Design the belt that holds a powered exoskeleton's hip frame on the wearer. Datum: the body's midline at the hip axis, and the belt's mid-height.
- Hip housings: faces at 168 mm left and right, each with four M5 screws, 18 mm ahead of the axis and 50 behind, 28 mm above and below mid-height. Their lips stand 91 mm apart.
- Rear tube: two M4 screws 110 mm back, 80 mm either side, 15 mm below mid-height.
- Battery box: on a flat facing 35° right of ahead, 139 mm out. Four M5, 3 and 55 mm outward of the perpendicular's foot, 28 mm up and down.
- Strap keeper: on the mirrored left flat, two 4 mm rivets 31 mm inward, 26 mm up and down.

A 10 mm pad lines it. It must close in front on waists of 930 to 980 mm. Either hip can turn it with 41 N m. Sweat and rain; two a year.

The belt has to be stiff enough to carry screws, yet close round different waists. Laminated nylon webbing, 3 mm thick, is cut flat and set round a waist form, so no mould is needed. At 90 mm high it fits between the housing lips with 0.5 mm at each edge.

One hip's 41 N m on four screws 44 mm from their centre gives 233 N each, or about 16 MPa on the fabric behind an M5 screw. Washers spread the clamp. The holes are 5.5 mm for M5, 4.5 for M4 and 4.2 for the rivets.

The ends lap by about 130 mm in front. The left end dips inward by 3° and runs inside, over the pad, so the right end lies flat on top. Letting out 75 mm still leaves about 55 mm of lap. Six stitch rows run along the belt, at 5, 9 and 22 mm from each edge.

The model, in build123d:

```python
"""Belt.

The origin is on the body's midline at the hip axis, 7 above the belt's mid-height; x points to the wearer's left, y back and z up.
"""

import math
from build123d import *

BELT_T, BELT_H, BELT_Z = 3, 90, -7
SEAM_W = 0.5
SEAM_DEEP = 0.3
BELT_SEAMS = (5, 9, 22)
BELT_HALF, BELT_NOSE, BELT_SLANT = 168, 25, 35
BELT_FRONT, BELT_BACK = 152, 110  # from the hip axis
BELT_RADII = (75, 50, 52)  # front, hip and rear corners
BELT_TIP = -21  # its right end laps over the left one, to here on the left facet
BELT_DIP, BELT_LAP, BELT_LAP_PLAY = 3, 15, 0.3  # the left end dips by this angle, and runs on inside over the pad
BELT_SCREW_RISE = 28  # above and below the belt's middle
HIP_BELT_SCREWS = (-18, 50)
BOX_BELT_SCREWS = (-22, 30)
BACK_BELT_SCREWS = (-80, 80)
BELT_PAD_T = 10
RIVET_AT = -31
RIVET_RISE = 26
CROSS_Z = -22
BOX_AT = 25  # the battery box's middle, along the facet from the perpendicular's foot
CUT = Mode.SUBTRACT
X, Y, Z = Vector(1, 0, 0), Vector(0, 1, 0), Vector(0, 0, 1)


def polar(r, angle):
    return r * math.cos(math.radians(angle)), r * math.sin(math.radians(angle))


def boss(at, way, d, length, mode=Mode.ADD):
    add(Solid.make_cylinder(d / 2, length, Plane(at, z_dir=way)), mode=mode)


def hole(at, way, d, depth):
    boss(at, way, d, depth, CUT)


def band(start, heading, steps, thick, z):
    """Plan of a strip whose outer face begins at start and turns left: steps are (straight, angle, inner radius)."""
    at, way = Vector(*start), Vector(*polar(1, heading))
    inward = lambda way: way.rotate(Axis.Z, 90)
    with BuildSketch(Plane.XY.offset(z)) as sketch:
        with BuildLine():
            Line(at, at + inward(way) * thick)
            for straight, angle, radius in steps:
                if straight:
                    for offset in (0, thick):
                        Line(at + inward(way) * offset, at + inward(way) * offset + way * straight)
                    at += way * straight
                if angle:
                    centre = at + inward(way) * (radius + thick)
                    for r in (radius, radius + thick):
                        ThreePointArc([centre - inward(way).rotate(Axis.Z, a) * r for a in (0, angle / 2, angle)])
                    way = way.rotate(Axis.Z, angle)
                    at = centre - inward(way) * (radius + thick)
            Line(at, at + inward(way) * thick)
        make_face()
    return sketch.sketch


HIP_CORNER = (BELT_HALF, -BELT_FRONT + (BELT_HALF - BELT_NOSE) * math.tan(math.radians(BELT_SLANT)))
BELT_TURNS = (BELT_SLANT, 90 - BELT_SLANT, 90)
BELT_TANGENTS = [r * math.tan(math.radians(a / 2)) for r, a in zip(BELT_RADII, BELT_TURNS)]
BELT_FLATS = (
    2 * (BELT_NOSE - BELT_TANGENTS[0]),
    math.dist((BELT_NOSE, -BELT_FRONT), HIP_CORNER) - BELT_TANGENTS[0] - BELT_TANGENTS[1],
    BELT_BACK - HIP_CORNER[1] - BELT_TANGENTS[1] - BELT_TANGENTS[2],
    2 * (BELT_HALF - BELT_TANGENTS[2]),
)
FACET = Vector(BELT_NOSE, -BELT_FRONT).rotate(Axis.Z, 90 - BELT_SLANT)  # x: the facet's distance; y: where it begins
FACET_END = FACET.Y + BELT_TANGENTS[0] + BELT_FLATS[1]
LEFT_FACET = Rot(0, 0, BELT_SLANT - 90) * Pos(FACET.X, 0, 0)
RIGHT_FACET = Rot(0, 0, 90 - BELT_SLANT) * Pos(-FACET.X, 0, 0)
BELT_ROWS = (BELT_Z - BELT_SCREW_RISE, BELT_Z + BELT_SCREW_RISE)
HIP_SCREWS = [Location(Plane((side * BELT_HALF, y, z), z_dir=(-side, 0, 0))) for side in (1, -1) for y in HIP_BELT_SCREWS for z in BELT_ROWS]
BOX_SCREWS = [RIGHT_FACET * Location(Plane((0, BOX_AT + y, z), z_dir=X)) for y in BOX_BELT_SCREWS for z in BELT_ROWS]
BELT_SCREWS = HIP_SCREWS + BOX_SCREWS
BACK_SCREWS = [Location(Plane((x, BELT_BACK, CROSS_Z), z_dir=-Y)) for x in BACK_BELT_SCREWS]
BELT_RIVETS = [LEFT_FACET * Location(Plane((0, RIVET_AT, BELT_Z + way * RIVET_RISE), z_dir=-X)) for way in (1, -1)]
BELT_HOLES = [(BELT_SCREWS, 5.5), (BACK_SCREWS, 4.5), (BELT_RIVETS, 4.2)]
BELT_SEAM_ROWS = [BELT_Z + side * (BELT_H / 2 - edge) for side in (-1, 1) for edge in BELT_SEAMS]
FACET_START = FACET_END - BELT_FLATS[1]
UNDER_SLANT = BELT_SLANT - BELT_DIP
UNDER_WAY, UNDER_IN = (Vector(*polar(1, UNDER_SLANT + a)) for a in (0, 90))
UNDER_END = (LEFT_FACET * Pos(-BELT_RADII[1], FACET_END)).position - UNDER_IN * BELT_RADII[1]  # where it leaves the hip corner
UNDER_TIP = (RIGHT_FACET * Pos(BELT_T + BELT_PAD_T + BELT_LAP_PLAY, FACET_START + BELT_LAP)).position
UNDER_CORNER = Axis(UNDER_TIP, polar(1, -BELT_SLANT)).intersect(Plane(UNDER_END, z_dir=UNDER_IN))
UNDER_FLATS = [(end - UNDER_CORNER).length - BELT_RADII[0] * math.tan(math.radians(BELT_SLANT + UNDER_SLANT) / 2) for end in (UNDER_TIP, UNDER_END)]


def waist_steps(inset):
    """From the left facet round the back to the right one, for a layer whose inner face lies inset inside the belt's outer one."""
    _, hip, rear = (radius - inset for radius in BELT_RADII)
    return [(UNDER_FLATS[1], BELT_TURNS[1] + BELT_DIP, hip), (BELT_FLATS[2], BELT_TURNS[2], rear), (BELT_FLATS[3], BELT_TURNS[2], rear), (BELT_FLATS[2], BELT_TURNS[1], hip)]


def belt_plan(thick=BELT_T):
    nose = BELT_RADII[0] - thick
    steps = [(UNDER_FLATS[0], BELT_SLANT + UNDER_SLANT, nose), *waist_steps(thick), (BELT_FLATS[1], BELT_SLANT, nose), (BELT_FLATS[0], BELT_SLANT, nose), (BELT_TIP - FACET_START, 0, 0)]
    return (UNDER_TIP.X, UNDER_TIP.Y), -BELT_SLANT, steps, thick


def waist_layer(plan, holes, depth):
    with BuildPart() as layer:
        extrude(band(*plan, BELT_Z - BELT_H / 2), BELT_H, dir=Z)
        for places, d in holes:
            for place in places:
                hole(place.position, Plane(place).z_dir, d, depth + 1)
    return layer.part


plain = waist_layer(belt_plan(), BELT_HOLES, BELT_T)
with BuildPart() as belt:
    add(plain)
    for z in BELT_SEAM_ROWS:
        extrude(band(*belt_plan(SEAM_DEEP), z - SEAM_W / 2), SEAM_W, dir=Z, mode=CUT)

result = belt.part
```
